At the end of each drone arm, a split housing grips a 15.875 mm aluminium tube and carries a motor on top; this part is the half under the tube. Take the motor's axis as the datum, with x pointing outward along the tube, which ends at x = 22. The upper half's joint face is 50 × 34 mm, with a 42 mm round bulge in the middle. Its four M3 × 20 screws come down at x = ±19.5, y = ±11.5, and their ends reach 10.5 mm below the tube's centre. The motor's cooling air comes down through three slots, 7 × 4.5 mm, 11.7 mm from the axis at the outer end and both sides. The rotor lifts with 18 N, which this half passes to the tube's underside. It works outdoors in dust and some damp. The yearly need is 600.

At 600 a year a hollow shell with saddles suits injection moulding. I use PA6 with 30 % glass, which stays stiff under screw load.

- The cap reaches 10.5 mm below the tube's centre. Its face stops 0.3 mm short of the centre, which leaves the part 10.2 mm deep, so the screws squeeze the tube before the halves can touch.
- Two saddles grip the tube near the ends. Between them the cap is hollow, with a 2 mm wall round the bulge and a 2.5 mm floor. Pockets in the saddles keep thick lumps out of the moulding.
- The outer end is closed and stands 0.5 mm clear of the tube.
- Hexagon pockets, 5.6 mm across flats and 5 mm deep, sink the M3 locknuts and stop them turning. The screw ends finish flush.
- The air slots run on through the floor, and a 9 mm hole in the middle drains water. The outer slot lies right under the tube, which all but touches the floor there, so the air leaves mainly by the two side slots.
- Sides have 4° of draft and everything draws one way, so the mould needs no slides.

The model, in build123d:

```python
"""Mount cap, drawn upside down: z = 0 is the tube's centre, and +z points down."""

from build123d import *

M3_CLEAR = 3.4
TUBE_D = 15.875
CLAMP_GAP = 0.3  # each half stands this far off the tube's middle, so that the screws squeeze
CLAMP_SCREW_Y = 11.5
CLAMP_DRAFT, PIN_DRAFT, CORE_FILLET = 1, 0.6, 0.6
MOUNT_L, MOUNT_W, MOUNT_BULGE, MOUNT_CORNER = 50, 34, 42, 5.5
CAP_H = 10.5
MOUNT_WALL, MOUNT_FLOOR, MOUNT_DRAFT = 2, 2.5, 4
MOUNT_SCREW_X = MOUNT_L / 2 - MOUNT_CORNER
MOUNT_ROOM_L = 31  # between the two saddles
MOUNT_POCKET_L, MOUNT_POCKET_W = 5, 14
MOUNT_SHAFT_HOLE = 9
NUT_POCKET_AF = 5.6
NUT_POCKET_DEPTH = 5
MOTOR_VENT_R, MOTOR_VENT_L, MOTOR_VENT_W = 11.7, 7, 4.5


def corners(x, y):
    return [(sx * x, sy * y) for sy in (-1, 1) for sx in (-1, 1)]


def cored(outline, depth, draft):
    """What a mould's core takes out: drafted, with a rounded floor."""
    with BuildPart() as core:
        extrude(outline, amount=depth, taper=draft)
        fillet(core.edges().group_by(Axis.Z)[-1], CORE_FILLET)
    return core.part


def motor_vents():
    """Three cooling slots; they run on through mount and cap."""
    with BuildSketch() as vents:
        with PolarLocations(MOTOR_VENT_R, 3, -90, 270):
            SlotOverall(MOTOR_VENT_L, MOTOR_VENT_W, rotation=90)
    return vents.sketch


def mount_outline():
    with BuildSketch() as outline:
        Rectangle(MOUNT_L, MOUNT_W)
        Circle(MOUNT_BULGE / 2)
        fillet([v for v in outline.vertices() if abs(v.Y) > MOUNT_W / 4], MOUNT_CORNER)
    return outline.sketch


def mount_body(height):
    with BuildPart() as body:
        extrude(Pos(0, 0, CLAMP_GAP) * mount_outline(), amount=height - CLAMP_GAP, taper=MOUNT_DRAFT)
        fillet(body.edges().group_by(Axis.Z)[-1], 1)
    return body.part


def mount_shell(height):
    """Half of the split housing: hollow, with two saddles and a closed outer end. The tube comes from -x."""
    with BuildPart() as shell:
        add(mount_body(height))
        with BuildSketch(Plane.XY.offset(CLAMP_GAP), mode=Mode.PRIVATE) as room:
            Circle(MOUNT_BULGE / 2 - MOUNT_WALL)
            Rectangle(MOUNT_ROOM_L, MOUNT_BULGE, mode=Mode.INTERSECT)
            fillet([v for v in room.vertices() if abs(v.Y) > 1], MOUNT_WALL)
        add(cored(room.sketch, height - MOUNT_FLOOR - CLAMP_GAP, MOUNT_DRAFT), mode=Mode.SUBTRACT)
        with BuildSketch(Plane.XY.offset(CLAMP_GAP), mode=Mode.PRIVATE) as pockets:
            with GridLocations(MOUNT_L - 2 * MOUNT_WALL - MOUNT_POCKET_L, 0, 2, 1):
                RectangleRounded(MOUNT_POCKET_L, MOUNT_POCKET_W, 1.5)
        add(cored(pockets.sketch, height - MOUNT_WALL - CLAMP_GAP, MOUNT_DRAFT), mode=Mode.SUBTRACT)
        with BuildSketch(Plane.YZ.offset(MOUNT_L / 2 - MOUNT_WALL - 0.5)):
            Circle(TUBE_D / 2)
        extrude(amount=-MOUNT_L, mode=Mode.SUBTRACT)
        with BuildSketch(Plane.XY.offset(height)):
            with Locations(corners(MOUNT_SCREW_X, CLAMP_SCREW_Y)):
                Circle(M3_CLEAR / 2)
        extrude(amount=-height, taper=-PIN_DRAFT, mode=Mode.SUBTRACT)
        extrude(motor_vents(), amount=height, mode=Mode.SUBTRACT)
    return shell.part


def nut_pockets():
    with BuildPart() as pockets:
        with BuildSketch(Plane.XY.offset(CAP_H - NUT_POCKET_DEPTH)):
            with Locations(corners(MOUNT_SCREW_X, CLAMP_SCREW_Y)):
                RegularPolygon(NUT_POCKET_AF / 2, 6, major_radius=False)
        extrude(amount=NUT_POCKET_DEPTH, taper=-CLAMP_DRAFT)
    return pockets.part


with BuildPart() as cap:
    add(mount_shell(CAP_H))
    add(nut_pockets(), mode=Mode.SUBTRACT)
    Hole(MOUNT_SHAFT_HOLE / 2)  # drain

result = cap.part
```
